Three motor leads run along the top of a quadcopter's arm, just under the propeller. They need a cover that keeps them down and protects them from grass and stones.

- Leads: three of 20 AWG, about 1.8 mm over the insulation, side by side.
- They are already soldered at both ends when the cover goes on.
- The arm's top face is flat and at least 9.1 mm wide where the cover lies. It may not be drilled.
- Free length: 57 mm, between the motor's base and the frame plates.
- The pilot wants to see damaged insulation without taking anything off, and must be able to remove the cover for repairs.
- Quantity: 3,000 a year, at the lowest tooling cost.

One constant section does the whole job, so the cover is a length of extruded duct sawn to 50 mm. That leaves 7 mm of the free length for the leads to turn in and out. Clear polycarbonate shows the insulation and stands up to stones.

The duct is 9 mm wide and 4 mm high with 0.6 mm walls. Inside, 7.8 × 2.8 mm takes three 1.8 mm leads in a row, 5.4 mm together, with some air.

A closed tube could not go on over soldered leads. The floor therefore has a 2 mm slit along its full length, and the leads are pressed in one after another. The floor strips left on both sides are 3.5 mm wide. They take double-sided tape, which needs no hole in the arm and peels off for a repair. The upper edges are rounded to 1.6 mm.

CAD program (OpenSCAD, mm):

```openscad
// Front wire cover.

$fn = 96;

COVER_W = 9;
COVER_H = 4;
COVER_WALL = 0.6;
COVER_R = 1.6;
COVER_SLIT = 2;  // in its floor, which is taped to the arm
FRONT_COVER_L = 50;

EDGE_R = 0.2;
eps = 0.01;

// A section from bottom to top, with its own radius at the lower and upper corners.
module rounded_section(width, bottom, top, bottom_r, top_r) {
    hull()
        for (side = [-1, 1]) {
            translate([side * (width / 2 - bottom_r), bottom + bottom_r]) circle(bottom_r);
            translate([side * (width / 2 - top_r), top - top_r]) circle(top_r);
        }
}

// The slit, widening at its top to round the toes of the floor.
module slit() {
    toe = COVER_SLIT / 2;
    translate([-toe, -eps]) square([COVER_SLIT, COVER_WALL + 2 * eps]);
    difference() {
        translate([-toe - EDGE_R, COVER_WALL - EDGE_R])
            square([COVER_SLIT + 2 * EDGE_R, EDGE_R + eps]);
        for (side = [-1, 1])
            translate([side * (toe + EDGE_R), COVER_WALL - EDGE_R]) circle(EDGE_R);
    }
}

// Slit below, so that a cover goes on over leads that are already soldered.
module cover_section() {
    difference() {
        rounded_section(COVER_W, 0, COVER_H, EDGE_R, COVER_R);
        rounded_section(COVER_W - 2 * COVER_WALL, COVER_WALL, COVER_H - COVER_WALL, EDGE_R, COVER_R - COVER_WALL);
        slit();
    }
}

length = FRONT_COVER_L;

translate([-length, 0, 0])
    rotate([90, 0, 90])
        linear_extrude(length)
            cover_section();
```
